An upright shaft must carry a loose gear, a sliding clutch ring and a crank, one above the other, in a toy's tail drive of which 20,000 are built a year. Heights are from the case floor: a fixed 2 mm steel pin rises from a boss at 16.95 and ends at 27; the gear, with a 7.2 mm bore, needs a seat at 18.5 inside its 13 mm recess and reaches 21; the acetal ring above it slides up to 1.2 mm while being driven. An acetal crank begins at 34, is driven over the 4.5 mm above that, and is held by a 2.6 mm tapping screw whose tip reaches down to 33; a spring pushes crank and ring apart with up to 21 N, and the shaft passes 0.15 N m, or 0.28 N m with the motor stalled.

The spring force is best closed inside the shaft. An 11 mm flange at the foot holds the gear against it, and the crank's screw holds the top, so the 21 N never reaches the case.

Above the flange comes a 7 mm round journal for the gear, then two flats, 5.4 mm apart, up to height 38.5. They drive both the ring and the crank. They taper slightly toward the top, which frees the moulding and lets the crank slip on.

PA6 runs against the acetal ring and is strong enough. Taken as a 5 mm round at its slim upper end, the shaft sees 16 × 280 / (π × 5³) = 11 MPa at 0.28 N m.

A 2.2 mm bore from below runs on the pin for about 9 mm. A pilot hole from above meets it, and the screw engages 5.5 mm, about two diameters.

CAD program (CadQuery, mm):

```python
"""Crank shaft."""

import math
import cadquery as cq

DRAFT = 1.0
PIN_DRAFT = 0.6
PILOT = 2.1
STAGES = [(0.5, 8, 35, 0.4, 3.5, 6), (0.5, 14, 33, 0.25, 7, 10), (0.5, 9, 37, 0.4, 11, 14.5), (0.8, 8, 24, 0.4, 15.5, 21)]
PIN_D = 2
RUN = 0.2
SHAFT_D, SHAFT_FLATS, SHAFT_FLANGE, SHAFT_FOOT, SHAFT_BORE_TOP, WEB_Z = 7, 5.4, 11, 17, 27.3, 18.5
CAM_Z = (38.5, 41.5)
LEAD_IN = 0.4


def tan(degrees):
    return math.tan(math.radians(degrees))


def turned(points):
    """A solid of revolution about Z from (radius, height) points."""
    return cq.Workplane("XZ").polyline(points).close().revolve(360, (0, 0, 0), (0, 1, 0))


def flatted(d, flats, height):
    """A round with two flats, which lie along x."""
    r, y = d / 2, flats / 2
    x = math.sqrt(r**2 - y**2)
    return (
        cq.Workplane("XY", origin=(0, 0, height))
        .moveTo(-x, -y)
        .lineTo(x, -y)
        .threePointArc((r, 0), (x, y))
        .lineTo(-x, y)
        .threePointArc((-r, 0), (-x, -y))
        .close()
        .val()
    )


z = STAGES[3][5]
shoulder = z - 0.1
less = 2 * (CAM_Z[0] - z) * tan(PIN_DRAFT)

# flange and round journal
shaft = turned([
    (0, SHAFT_FOOT),
    (SHAFT_FLANGE / 2 + (WEB_Z - SHAFT_FOOT) * tan(DRAFT), SHAFT_FOOT),
    (SHAFT_FLANGE / 2, WEB_Z),
    (SHAFT_D / 2 + (shoulder - WEB_Z) * tan(PIN_DRAFT), WEB_Z),
    (SHAFT_D / 2, shoulder),
    (0, shoulder),
])

# flatted length, drafted to the top
flatted_length = cq.Solid.makeLoft(
    [
        flatted(SHAFT_D, SHAFT_FLATS, shoulder),
        flatted(SHAFT_D - less, SHAFT_FLATS - less, CAM_Z[0]),
    ],
    True,
)
shaft = shaft.union(cq.Workplane(obj=flatted_length))

# bore with its lead-in, and the cored hole for a tapping screw above it
bore_r = (PIN_D + RUN) / 2
shaft = shaft.cut(turned([
    (0, SHAFT_FOOT),
    (bore_r + LEAD_IN, SHAFT_FOOT),
    (bore_r, SHAFT_FOOT + LEAD_IN),
    (bore_r, SHAFT_BORE_TOP),
    (PILOT / 2 - (CAM_Z[0] - SHAFT_BORE_TOP) * tan(PIN_DRAFT), SHAFT_BORE_TOP),
    (PILOT / 2, CAM_Z[0]),
    (0, CAM_Z[0]),
]))

result = shaft
```
